- The lowest bone of a robot finger. A rod drives it, and it carries the rest of the finger. 800 a year, dry rooms.
- Positions (back, up) in mm from the knuckle axis, finger straight.
- Knuckle: a fixed 3 mm steel pin at (0, 0), in a fork 6.2 mm wide; the segment swings 92 degrees, from 2 behind straight to 90 folded. Pushed back, it is stopped by the fork's floor, on which its straight edge between the knuckle and the ball link then lies.
- Drive: an M2 ball link at (7, -8) on the thumb side, up to 120 N.
- Middle joint at (3.5, 40): the next plate lies on the far side, and its 3 mm post comes through, ending 5.25 mm from the far face. The post's screw has a flat head 5 mm across and 0.7 mm high.
- A link on the thumb side pivots at (-2, 41) on a 3 mm post held in this part, and sweeps over that screw.
- The fingertip may be pushed with 4 N, which bends the segment with up to 0.5 N m.
- A sensor lead in a 1.2 mm jacket runs down the far face, from the middle joint to behind the knuckle.

Two steel pivots turn in this part without grease, so it is acetal. The outline is laser-cut from sheet. Both faces are then milled to 6 mm, because sheet thickness varies more than the fork's 0.2 mm of play allows.

The knuckle and middle joint run in 3.03 mm bores. The link's post is pressed into 2.97 mm, with its head sunk in the far face. At the middle joint a seat 0.9 mm deep sinks the screw's head below the sweeping link and leaves 0.15 mm of end play. The ball link screws into a brass insert, since an M2 thread in acetal would strip with use.

The narrowest part of the shank, just above the knuckle, is 8.5 mm wide. Even with 1.5 mm of the thickness taken off for the lead's groove, 500 N mm makes only 500 / (4.5 x 8.5² / 6) = 9 MPa there. The groove is 1 mm wide and 1.5 mm deep: the jacket is pressed in and stays without a clip. Its mouths flare, so the lead is not bent over an edge.

The part in CadQuery (millimetres):

```python
"""First segment. It is built from the knuckle axis: x back, y up, z from the far face (0) to the thumb side (6).
The points in the constants are measured from 15 mm in front of that axis and 6 mm below it."""

import math
import cadquery as cq

CORE_T = 6
KNUCKLE = (15, 6)
TAIL = (22, -2)
MIDDLE_JOINT = (18.5, 46)
LINK_FOOT = (13, 47)
POST_EYE = 3.8
HEAD_HOLLOW = (22, 55, -4)
FIRST_WHEELS = [(*TAIL, 3.6), (87, 16, -60), (29, 47, 3.6), (28.5, 51, 2.2), HEAD_HOLLOW, (*LINK_FOOT, POST_EYE), (-6, 25, -24), (15, 14.5, -3.5), (*KNUCKLE, 4.3)]
GROOVE_W = 1
GROOVE_DEPTH = 1.5
FIRST_GROOVE = [(24.1, 42, 5), (20.2, 19.2, 4), (25.3, 17.2, 4)], [(36, 50, 0), (33, 56, 0), (18, 53, 0), (21.9, 48, 6)], [(28, 11.5, 0), (31, 15, 0), (29, 19.5, 0)]
PRESS_BORE = 2.97
RUN_BORE = 3.03
LEAD_IN = 0.3
SEAT_D = 5.3
LINK_SEAT = 1
SCREW_SEAT = 0.9
INSERT_D = 3


def polar(r, angle):
    return (r * math.cos(math.radians(angle)), r * math.sin(math.radians(angle)))


def seen_from(origin, points):
    """The points, or wheels, measured from another origin."""
    return [(p[0] - origin[0], p[1] - origin[1], *p[2:]) for p in points]


class Bore:
    """A hole through a plate. It has a lead-in on the entry side (1: top, -1: underside), and a head's seat so deep in the top or, if negative, the underside."""

    def __init__(self, at, d, entry=0, seat=0):
        self.at = at
        self.d = d
        self.entry = entry
        self.seat = seat


def post_bore(at, side, seat=LINK_SEAT):
    return Bore(at, PRESS_BORE, side, side * seat)


def joint_bore(at, side):
    return Bore(at, RUN_BORE, -side, side * SCREW_SEAT)


def bores_from(origin, *bores):
    return [Bore(seen_from(origin, [bore.at])[0], bore.d, bore.entry, bore.seat) for bore in bores]


FIRST_BORES = bores_from(KNUCKLE, Bore(KNUCKLE, RUN_BORE, 1), joint_bore(MIDDLE_JOINT, 1), post_bore(LINK_FOOT, -1), Bore(TAIL, INSERT_D))


def rounded(corners):
    """A polygon through (x, y, radius), anticlockwise."""
    sketch = cq.Sketch().polygon([c[:2] for c in corners + corners[:1]])
    for x, y, radius in corners:
        if radius:
            sketch = sketch.reset().vertices(cq.selectors.NearestToPointSelector((x, y, 0))).fillet(radius)
    return sketch.reset()


def belt(wheels):
    """The outline of a belt laid anticlockwise round wheels (x, y, radius); one of negative radius presses it in from outside."""
    spans = []
    for (ax, ay, ar), (bx, by, br) in zip(wheels, wheels[1:] + wheels[:1]):
        out = cq.Vector(*polar(1, math.degrees(math.atan2(by - ay, bx - ax) - math.acos((ar - br) / math.hypot(bx - ax, by - ay)))))
        spans.append((cq.Vector(ax, ay) + out * ar, cq.Vector(bx, by) + out * br))
    first = spans[0][0]
    outline = cq.Workplane("XY").moveTo(first.x, first.y)
    for (_, end), (onward, _) in zip(spans, spans[1:] + spans[:1]):
        outline = outline.lineTo(end.x, end.y).tangentArcPoint((onward.x, onward.y), relative=False)
    return outline.close()


def bored(body, bores, thickness):
    faces = {1: thickness, -1: 0}
    for bore in bores:
        body = body.cut(cq.Workplane("XY", origin=(*bore.at, 0)).circle(bore.d / 2).extrude(thickness))
        if bore.seat:
            face = faces[1 if bore.seat > 0 else -1]
            body = body.cut(cq.Workplane("XY", origin=(*bore.at, face)).circle(SEAT_D / 2).extrude(-bore.seat))
        if bore.entry:
            mouth = faces[bore.entry] - bore.entry * max(bore.entry * bore.seat, 0)
            body = body.cut(cq.Workplane(obj=cq.Solid.makeCone(bore.d / 2 + LEAD_IN, bore.d / 2, LEAD_IN, cq.Vector(*bore.at, mouth), cq.Vector(0, 0, -bore.entry))))
    return body


def lead_channel(groove, origin=(0, 0)):
    """The plan of a lead's groove, with the bays at its mouths."""
    corners, first_bay, last_bay = (seen_from(origin, points) for points in groove)
    points = [cq.Vector(*corner[:2]) for corner in corners]
    across = [(b - a).normalized().cross(cq.Vector(0, 0, 1)) for a, b in zip(points, points[1:])]
    flanks = {GROOVE_W / 2: [], -GROOVE_W / 2: []}
    for point, corner, before, after in zip(points, corners, across[:1] + across, across + across[-1:]):
        bend = 0 if before is after else math.copysign(1, before.cross(after).z)
        for off, flank in flanks.items():
            at = point + (before + after) * (off / (1 + before.dot(after)))
            flank.append((at.x, at.y, corner[2] + bend * off))
    right, left = flanks.values()
    return rounded(right + last_bay + left[::-1] + first_bay)


def first_outline():
    return belt(seen_from(KNUCKLE, FIRST_WHEELS))


segment = first_outline().extrude(CORE_T)
segment = segment.cut(cq.Workplane("XY").placeSketch(lead_channel(FIRST_GROOVE, KNUCKLE)).extrude(GROOVE_DEPTH))
segment = bored(segment, FIRST_BORES, CORE_T)

result = segment
```
